Design the lower shell of a below-elbow prosthesis's forearm; a cover closes it from above. Datum: elbow axis, x to the hand, z up.

- **Elbow:** 10 mm journals along y. The ears fit between the cuff's arms (y = ±39.1) and cap flanges (±44.6). Straight, they stop on cuff flanks that point at the axis, 25° below the rearward line, out to 17.8 mm, under 2.2 N m. Bent 110°, the shell meets the cuff's flat top, 5 mm above the axis.
- **Stump:** axis at z = 3, 190 to 205 mm round, ends at x = 95. Armband at x = 13 to 61, pods 7 mm thick below, their flat backs 17.6 mm wide.
- **Servo seat:** underside z = 0, screws at (119, ±22) and (168, ±12.5). The servos hang to z = -23 and give off 2 W. Eight 1.2 mm wires reach them from the elbow.
- **Wrist:** band from x = 190 to 211, 33 mm wide; 8.3 mm flatted cross pins at x = 200. A 2 mm screwdriver frees their tongues from below, at (204.4, 8) and (195.6, -8).
- **Strap:** 25 mm, at x = 68.

40 a year, scaled per wearer.

Forty scaled shells a year rule out tooling, so this is printed in PLA, keel down on supports, with a 2.2 mm wall.

The ears are 4.7 mm thick with 10.5 mm bores, which leaves the journals 0.5 mm of play. Each ear has a heel reaching 17 mm from the axis. It bears at about 15 mm: 2.2 / 0.015 / 2 = 73 N, some 4 MPa on its flank. Two ramps on the rim catch the cuff at full bend.

Round the armband the inner radius is 40.8 mm; the largest stump and a thin pod need 39.6 at the pod's middle, and √(39.6² + 8.8²) = 40.6 at the edges of its flat back, which leaves 0.2. Ahead of it a cradle of 34.6 mm radius leaves room for lining. A 2 mm bulkhead at x = 100 keeps the stump off the servos.

The wires pass the armband in a closed duct, 1.6 mm high, and the wall swells outward over it. Four bosses with centring cones take the seat. Seventeen slots in the keel, 880 mm² in all, let the heat out. A loop underneath keeps the strap in place.

CAD program (CadQuery, mm):

```python
"""Forearm base."""

import math
import cadquery as cq

FIT = 0.2
ELBOW_SWING = 110
HUB_D, HUB_PLAY = 10, 0.5  # each cap's hub is the journal: it runs in the ear and is seated right through the arm
ARM_R = 10.5
EAR_IN, EAR_OUT, EAR_R = 39.5, 44.2, 10
SHOULDER = 12
HEEL_R, HEEL_AT = 17, (25, 42)  # straight, each ear's heel stops in a notch of the cuff, on a flank that points at the axis: its reach, and its corners in degrees below the arm
HEEL_FILLET = 2
LAND, LAND_Y, LAND_RAMP = (15, 22), (40.45, 42.45), (16, 40)  # a ramp on each rim that the bent cuff lies on: from the axis, across, and x of its crest and foot
CAP_LIP = 1.4
WRIST_X, PALM_X = 200, 211
BASE_WALL = 2.2
RIM_Z = 9.5
SOCKET_R, SOCKET_Z = 43, 3
WRIST = (19, -28, 24.5, (2.3, 3.2), 0)
BASE_ROWS = [(-14, SOCKET_R, SOCKET_Z - SOCKET_R, SOCKET_Z + SOCKET_R, (2, 2), SOCKET_Z), (64, SOCKET_R, SOCKET_Z - SOCKET_R, SOCKET_Z + SOCKET_R, (2, 2), SOCKET_Z),
             (85, 40, -37, 42, (2, 2), 3), (110, 35.5, -33, 38, (2.1, 2.1), 2), (135, 31, -31, 34, (2.2, 2.3), 1), (160, 26, -29, 29, (2.2, 2.7), 0),
             (176, 22, -28, 26, (2.3, 3), 0), (188, *WRIST), (PALM_X + 2, *WRIST)]
HEEL = [(-HEEL_R * math.cos(math.radians(a)), -HEEL_R * math.sin(math.radians(a))) for a in HEEL_AT]
BASE_BACK = [(0, 14), (28, 12), (42, 4), (58, -7), (70, -11.5), (80, -13)]  # degrees from the bottom, and x of the rear edge
PAD_T = 3
CRADLE_X, CRADLE_R = 62, 34.6  # ahead of the armband a lined cradle bears the stump
BULKHEAD_X, BULKHEAD_T = 100, 2  # a padded wall shuts the stump's room off from the drive; it ends 2 short of the cover, which the strap can so draw down
LOOM_ANGLE, LOOM_ARC = 58, 17.5  # the harness's way along the base: degrees from the bottom, and degrees wide
DUCT_X, DUCT_R, DUCT_RAMP = (22, CRADLE_X), (41.8, 43.4), 10  # past the armband it runs in a closed duct in the wall, so that no pod can bear on it however the band is turned
SWELL_R, SWELL_CREST, SWELL_FADE = 20, 45.2, (8, 3)  # the wall swells outward over the duct
LOOM_GROOVE, LOOM_ROOF = [(72, 39.8), (95, 36.1), (BULKHEAD_X, 35.8), (106, 34)], 33  # x and radius of its groove under the lining, and of its hole in the bulkhead
BAY_VENTS, BAY_VENT, BAY_VENT_PITCH = [(119, 7), (145, 7), (173, 3)], (22, 2.4), 5  # slots in the keel under the servos, 880 mm2 in all: x and number
KEEPER_W, KEEPER_ROOM, KEEPER_WALL, KEEPER_ROOT = 10, 2, 1.6, 3  # a loop under the base that keeps the strap; where the keel rises, its front leg reaches up into the cradle
ARM_ROOM = [(0, 0), (-20, 0), (-20, -15.5), (-4, -9.5)]  # between the ears, for the cuff's arms
WRIST_PIN_D = 8.3
WRIST_PIN_FLAT = 3
WRIST_CAP_Y = 21.6
WRIST_SHANK = 13.6  # through cap, cover, base, band and the palm's spigot
RELEASE_D, RELEASE_AT = 2.5, 4.4  # a hole under each barb, and its distance from the pin's axis
SERVO_EAR_T = 2.5
SERVO_LEAD_Z = -16
SEAT_Z, SEAT_T = 6, 6
SERVO_Z = SEAT_Z - SEAT_T - SERVO_EAR_T  # the servos hang under their seat, so that their leads need not pass its windows
SEAT_SCREWS = [(x, s * y) for x, y in ((119, 22), (168, 12.5)) for s in (1, -1)]
LARGE_PILOT = 2.3
PILOT_DEPTH = 8.5
BOSS_D = 7
SEAT_PILOT = 5.6
BOX_TOP = 5
STRAP_PLAY = 1.5
FOREARM_STRAP_W = 25
FOREARM_STRAP_X = 68
SIDES = (1, -1)


def between(rows, x):
    """The row at x, on curves that pass through the given rows and never overshoot them."""
    rates = [[(v - u) / (b[0] - a[0]) for u, v in zip(a, b)] for a, b in zip(rows, rows[1:])]
    slopes = [rates[0], *([2 * p * q / (p + q) if p * q > 0 else 0 for p, q in zip(a, b)] for a, b in zip(rates, rates[1:])), rates[-1]]
    k = min(max(sum(r[0] <= x for r in rows) - 1, 0), len(rows) - 2)
    h = rows[k + 1][0] - rows[k][0]
    t = (x - rows[k][0]) / h
    return [(1 + 2 * t) * (1 - t) ** 2 * a + t * (1 - t) ** 2 * h * p + t * t * (3 - 2 * t) * b + t * t * (t - 1) * h * q for a, b, p, q in zip(rows[k], rows[k + 1], slopes[k], slopes[k + 1])]


def steps(start, end, count):
    return [start + (end - start) * k / count for k in range(count + 1)]


def evenly(points, count):
    """Points at even steps along a line of points."""
    run = [0]
    for a, b in zip(points, points[1:]):
        run.append(run[-1] + (b - a).Length)
    spots = [(sum(r <= s for r in run) - 1, s) for s in steps(0, run[-1], count)[1:-1]]
    return [points[0], *(points[i] + (points[i + 1] - points[i]) * ((s - run[i]) / (run[i + 1] - run[i])) for i, s in spots), points[-1]]


def section(x, y0, y1, z0, z1, above, below, mid):
    """A full oval across X, y0 to y1 wide at height mid, z0 to z1 high."""
    y, half, edges = (y0 + y1) / 2, (y1 - y0) / 2, []
    for high, power in ((z1 - mid, above), (z0 - mid, below)):
        fine = [cq.Vector(x, y + half * math.copysign(abs(math.cos(t)) ** (2 / power), math.cos(t)), mid + high * round(math.sin(t), 12) ** (2 / power)) for t in steps(0, math.pi, 120)]
        points = evenly(fine, 12)
        step = math.copysign((points[1] - points[0]).Length, high)
        edges.append(cq.Edge.makeSpline(points, tangents=[cq.Vector(0, 0, step), cq.Vector(0, 0, -step)], parameters=[float(k) for k in range(13)], scale=False))
    return cq.Wire.assembleEdges(edges)


def oval(x, size, wall=0):
    half, z0, z1, fullness, mid = size
    return section(x, wall - half, half - wall, z0 + wall, z1 - wall, *fullness, mid)


def forearm_row(rows, x, wall=0):
    """Half width, bottom, top, fullness and widest line of a forearm shell at x, wall inside its skin."""
    flat = [(*r[:4], *r[4], r[5]) for r in rows]
    (_, half, z0, z1, above, below, mid), ahead = between(flat, x), between(flat, x + 1)
    return half - wall * math.hypot(1, ahead[1] - half), z0 + wall * math.hypot(1, ahead[2] - z0), z1 - wall * math.hypot(1, ahead[3] - z1), (above, below), mid


def forearm_body(rows, wall=0):
    past = 1 if wall else 0
    return cq.Solid.makeLoft([oval(x, forearm_row(rows, min(max(x, rows[0][0]), rows[-1][0] - 1), wall)) for x in steps(rows[0][0] - past, rows[-1][0] + past, 40)])


def round_the_arm(x, angle, radius, centre):
    """A point at an angle from the bottom of a shell, toward +y."""
    return cq.Vector(x, radius * math.sin(math.radians(angle)), centre - radius * math.cos(math.radians(angle)))


def along_the_limb(angle, origin):
    """The plane through the origin at that angle: x along the limb, y the radius."""
    return cq.Plane(origin, (1, 0, 0), round_the_arm(0, angle + 90, 1, 0))


def release_holes():
    """Up through base, band and spigot: a 2 mm screwdriver presses a wrist pin's tongue back."""
    y = WRIST_CAP_Y + CAP_LIP - WRIST_SHANK - (RELEASE_D + FIT) / 2
    return (
        cq.Workplane("XY")
        .pushPoints([(WRIST_X + side * RELEASE_AT, side * y) for side in SIDES])
        .circle(RELEASE_D / 2)
        .extrude(-40)
    )


def wrist_pin_holes():
    """The flat keeps the pins from turning."""
    radius, flat = (WRIST_PIN_D + FIT) / 2, WRIST_PIN_FLAT + FIT / 2
    half = math.sqrt(radius ** 2 - flat ** 2)
    return (
        cq.Workplane("XZ", origin=(WRIST_X, 30, 0))
        .moveTo(-half, flat)
        .threePointArc((0, -radius), (half, flat))
        .close()
        .extrude(60)
    )


def curved_sheet(edge, end, radius, centre, thickness):
    """A sheet that lies round the limb, from its shaped edge to a straight end."""
    hoops = [[round_the_arm(x, a, r, centre) for x, r in ((start, radius), (end, radius), (end, radius - thickness), (start, radius - thickness))]
             for a in steps(-edge[-1][0], edge[-1][0], 48) for start in [between(edge, abs(a))[1]]]
    return cq.Solid.makeLoft([cq.Wire.makePolygon(hoop, close=True) for hoop in hoops])


def sector(outline, angle, arc, centre):
    """An outline of x and radius, turned through an arc round a shell's axis; its middle lies at that angle from the bottom."""
    return (
        cq.Workplane(along_the_limb(angle - arc / 2, (0, 0, centre)))
        .polyline(outline)
        .close()
        .revolve(arc, (0, 0, 0), (1, 0, 0))
    )


def heeled(radius, outline, start, length):
    """A round and an outline across the elbow, with a fillet at the root of the heel."""
    x, z = [v * EAR_R / HEEL_R for v in HEEL[0]]
    return (
        cq.Workplane("XZ")
        .workplane(offset=start)
        .circle(radius)
        .extrude(length)
        .polyline(outline)
        .close()
        .extrude(length)
        .edges(cq.selectors.NearestToPointSelector((x, -start - length / 2, z)))
        .fillet(HEEL_FILLET)
    )


SWELL_AXIS = round_the_arm(0, LOOM_ANGLE, SWELL_CREST - SWELL_R, SOCKET_Z)

bosses = (
    cq.Workplane("XY", origin=(0, 0, SEAT_Z - SEAT_T))
    .pushPoints(SEAT_SCREWS)
    .circle(BOSS_D / 2)
    .extrude(-30)
    .pushPoints(SEAT_SCREWS)
    .circle(SEAT_PILOT / 2)
    .extrude(0.8, taper=45)  # centres the servo seat
)
cradle = (
    cq.Workplane("YZ", origin=(CRADLE_X, 0, SOCKET_Z))
    .circle(SOCKET_R + 2)
    .extrude(BULKHEAD_X + BULKHEAD_T - CRADLE_X)
    .cut(cq.Workplane("YZ", origin=(CRADLE_X, 0, SOCKET_Z)).circle(CRADLE_R).extrude(BULKHEAD_X - CRADLE_X))
)

(mouth, end), (fade, fall) = DUCT_X, SWELL_FADE
swell = (
    cq.Workplane(along_the_limb(LOOM_ANGLE, SWELL_AXIS))
    .polyline([(mouth, 0), (mouth, -SWELL_R), (end + PAD_T, -SWELL_R), (end + PAD_T + fade, fall - SWELL_R), (end + PAD_T + fade, 0)])
    .close()
    .revolve(360, (0, 0, 0), (1, 0, 0))
)
room = cq.Workplane(obj=forearm_body(BASE_ROWS, BASE_WALL)).cut(bosses).cut(cradle)
base = (
    cq.Workplane(obj=forearm_body(BASE_ROWS))
    .union(swell)
    .cut(room)
    .cut(cq.Workplane(obj=curved_sheet(BASE_BACK, -2 * SHOULDER, SOCKET_R + BASE_WALL, SOCKET_Z, 3 * BASE_WALL)))  # clears the point of the elbow
)

for start in (EAR_IN, -EAR_OUT):
    base = base.union(heeled(EAR_R, [(0, 0), *HEEL, (0, -EAR_R)], start, EAR_OUT - EAR_IN))
profile = [*HEEL, (HEEL[1][0], -SOCKET_R), (PALM_X - FIT, -SOCKET_R), (PALM_X - FIT, RIM_Z), (0, RIM_Z), (0, 0)]
base = base.intersect(heeled(EAR_R - 0.3, profile, -60, 120))
base = base.union(cq.Workplane("YZ", origin=(BULKHEAD_X, 0, SOCKET_Z)).circle(CRADLE_R).extrude(BULKHEAD_T))

swing = math.radians(ELBOW_SWING)
land = [(BOX_TOP * math.sin(swing) - along * math.cos(swing), BOX_TOP * math.cos(swing) + along * math.sin(swing)) for along in LAND]
for side in SIDES:
    base = base.union(
        cq.Workplane("XZ")
        .workplane(offset=side * LAND_Y[0])
        .polyline([(LAND_RAMP[1], RIM_Z - FIT), (LAND_RAMP[0], land[1][1]), *land[::-1], (land[0][0], RIM_Z - FIT)])
        .close()
        .extrude(side * (LAND_Y[1] - LAND_Y[0]))
    )

# room for the cuff's arms
arm_room = (
    cq.Workplane("XZ")
    .workplane(offset=-EAR_IN)
    .circle(ARM_R + 1)
    .extrude(2 * EAR_IN)
    .polyline(ARM_ROOM)
    .close()
    .extrude(2 * EAR_IN)
)
duct = [(end + 1, DUCT_R[1]), (mouth - DUCT_RAMP, DUCT_R[1]), (mouth - 1, DUCT_R[0]), (end + 2, DUCT_R[0]), (end + 2, LOOM_ROOF)]
base = (
    base.cut(arm_room)
    .cut(cq.Workplane("XZ", origin=(0, 60, 0)).circle((HUB_D + HUB_PLAY) / 2).extrude(120))
    .cut(wrist_pin_holes())
    .cut(release_holes())
    .cut(cq.Workplane("XY", origin=(0, 0, SEAT_Z)).pushPoints(SEAT_SCREWS).circle(LARGE_PILOT / 2).extrude(-(SEAT_T + PILOT_DEPTH)))
    .cut(sector([*duct, (LOOM_GROOVE[-1][0], LOOM_ROOF), *LOOM_GROOVE[::-1]], LOOM_ANGLE, LOOM_ARC, SOCKET_Z))  # the harness's hole in the bulkhead is sealed with silicone
)
for x, count in BAY_VENTS:
    base = base.cut(
        cq.Workplane("XY", origin=(x, 0, SERVO_Z + SERVO_LEAD_Z))
        .rarray(BAY_VENT_PITCH, BAY_VENT_PITCH, 1, count)
        .slot2D(*BAY_VENT)
        .extrude(-SOCKET_R)
    )

length = FOREARM_STRAP_W + STRAP_PLAY + 4 * KEEPER_WALL
base = (
    base.union(
        cq.Workplane("XY", origin=(FOREARM_STRAP_X, 0, SOCKET_Z - SOCKET_R + 1))
        .rect(length, KEEPER_W)
        .extrude(-(1 + KEEPER_ROOM + KEEPER_WALL))
    )
    .union(
        cq.Workplane("XY", origin=(FOREARM_STRAP_X, 0, SOCKET_Z - SOCKET_R + 1))
        .box(length / 2, KEEPER_W, KEEPER_ROOT, centered=(False, True, False))
    )
    .cut(
        cq.Workplane("XY", origin=(FOREARM_STRAP_X, 0, SOCKET_Z - SOCKET_R + 0.4))
        .rect(FOREARM_STRAP_W + STRAP_PLAY, KEEPER_W)
        .extrude(-(0.4 + KEEPER_ROOM))
    )
)

result = base
```
